A rubber suction cup hangs from its gripper by this fitting, which also passes the vacuum. Take the top of the rubber deck as datum.

Above it, within 16 mm, a holder with a male G1/4 stud (ISO 228-1), 12 mm long, screws in and seals on your end face with its own ring. Fitters use a 17 mm spanner.

Below it, a steel plate lies from 2 to 5 mm deep. Its 16 mm hole has 16 even round notches, 2 mm in diameter and 0.6 mm deep, the first 11.25° from the cup's long axis. Fix the part there for good, within 1.5 mm below the plate. The joint carries 550 N of pull and 14 N·m of twist, without play.

Rubber is later moulded round the foot and 1.2 mm up its bore; above that, a core pin seals in 4 mm of plain bore. Under 9 g; 4,000 a year.

At 2.8 cm³, steel would weigh 22 g, so this is aluminium at 7.5 g. It is turned, drilled, tapped and parted from bar, with the 17 mm hexagon milled afterwards.

The thread is full for 12.5 mm, so the 12 mm stud seats on the end face. A 22 mm flange lies on the deck, and a 20 mm neck sets the plate's depth and covers its notches.

The spigot starts at 15.8 mm with a 10.5 mm bore. An 11.8 mm drift spreads it into the notches, and the splines hold 16 × 0.6 × 2 × 110 × 8.3 = 17.5 N·m. The rim is swaged to a head 18.5 x 1.2 mm, which shears at about 3.8 kN. That stretches the metal by 17 percent, which is why I use the T4 temper, good for about 22.

Past the tap's tip, 5.2 mm of plain bore remains: 4 mm for the core pin and 1.2 mm for rubber.

The part in build123d (millimetres):

```python
"""Port. Flanged hexagonal port as swaged; with rim_length, its blank, whose plain spigot stands so far past the plate."""

import math
from build123d import *

COVER = 2  # rubber over the plate
PLATE_T = 3  # the steel plate's thickness
SEAT_D = 16  # the hole for the port's spigot
NOTCHES = 16  # round that hole; the spigot is spread into them, which keys it without play
NOTCH_D = 2
NOTCH_DEPTH = 0.6
NOTCH_R = SEAT_D / 2 + NOTCH_DEPTH - NOTCH_D / 2
NOTCH_ANGLE = 360 / NOTCHES
PORT_HEIGHT = 14.2
HEX_AF = 17
HEX_CHAMFER_ANGLE = 30
FLANGE_D = 22
FLANGE_T = 2
FLANGE_CHAMFER = 0.4
THREAD_D = 13.157  # ISO 228-1 G1/4, 19 threads an inch
THREAD_PITCH = 1.337
TAP_DRILL = 11.8
MOUTH_D = 13.6
THREAD_DEPTH = 12.5  # of full thread: a 12 mm G1/4 stud to ISO 1179 seats on the sealing face
TAP_LEAD = 2 * THREAD_PITCH  # the longest of a form E bottoming tap
TAP_DEPTH = round(THREAD_DEPTH + TAP_LEAD, 1)  # to the tap's tip
DRILL_DEPTH = TAP_DEPTH + 1.5 * THREAD_PITCH
DRILL_POINT = 140
NECK_D = 20  # seats on the plate and covers its notches
SPIGOT_D = SEAT_D - 0.2  # as turned
SPIGOT_BORE = 10.5  # as drilled; a drift opens it to the tap drill's size and so spreads the spigot
SPIGOT_LEAD = 0.4
HEAD_D = 18.5  # the spigot's rim as swaged over the plate
HEAD_T = 1.2
HEAD_ROUND = 0.6
HEX_R = HEX_AF / 2 / math.cos(math.radians(30))
HEAD_SEAT = -COVER - PLATE_T
rim_length = 0

corner_drop = (HEX_R - HEX_AF / 2) * math.tan(math.radians(HEX_CHAMFER_ANGLE))
thread_end = PORT_HEIGHT - THREAD_DEPTH
drill_end = PORT_HEIGHT - DRILL_DEPTH
cone = (TAP_DRILL - SPIGOT_BORE) / 2 / math.tan(math.radians(DRILL_POINT / 2))
with BuildPart() as port:
    # Flange
    with BuildSketch():
        Circle(FLANGE_D / 2)
    extrude(amount=FLANGE_T)
    chamfer(port.edges().sort_by(Axis.Z)[-1], FLANGE_CHAMFER)
    # Hexagon for a 17 mm spanner, its corners chamfered down from the sealing face
    with BuildSketch(Plane.XY.offset(FLANGE_T)):
        RegularPolygon(HEX_R, 6)
    extrude(amount=PORT_HEIGHT - FLANGE_T)
    with BuildSketch(Plane.XZ):
        with Locations((HEX_AF / 2, PORT_HEIGHT)):
            reach = 2 * HEX_R - HEX_AF
            Polygon((0, 0), (reach, -2 * corner_drop), (reach, 0), align=None)
    revolve(axis=Axis.Z, mode=Mode.SUBTRACT)
    # Neck
    with BuildSketch():
        Circle(NECK_D / 2)
    extrude(amount=-COVER)
    # Spigot
    with BuildSketch(Plane.XY.offset(-COVER)):
        Circle((SPIGOT_D if rim_length else SEAT_D) / 2)
    extrude(amount=-PLATE_T - rim_length)
    if rim_length:
        chamfer(port.edges().sort_by(Axis.Z)[0], SPIGOT_LEAD)
    else:
        # Splines, raised in the plate's notches as far up as the drift moves metal, and the head
        with BuildSketch(Plane.XY.offset(HEAD_SEAT)):
            with PolarLocations(NOTCH_R, NOTCHES, NOTCH_ANGLE / 2):
                Circle(NOTCH_D / 2)
        extrude(amount=drill_end - HEAD_SEAT)
        with BuildSketch(Plane.XY.offset(HEAD_SEAT)):
            Circle(HEAD_D / 2)
        extrude(amount=-HEAD_T)
        fillet(port.edges().sort_by(Axis.Z)[0], HEAD_ROUND)
    # Countersunk G1/4 thread, its run-out, and the bore right through
    with BuildSketch(Plane.XZ):
        Polygon(
            (0, drill_end - cone),
            (SPIGOT_BORE / 2, drill_end - cone),
            (TAP_DRILL / 2, drill_end),
            (TAP_DRILL / 2, PORT_HEIGHT - TAP_DEPTH),
            (THREAD_D / 2, thread_end),
            (THREAD_D / 2, PORT_HEIGHT - (MOUTH_D - THREAD_D) / 2),
            (MOUTH_D / 2, PORT_HEIGHT),
            (0, PORT_HEIGHT),
            align=None,
        )
    revolve(axis=Axis.Z, mode=Mode.SUBTRACT)
    Hole((SPIGOT_BORE if rim_length else TAP_DRILL) / 2)

result = port.part
```
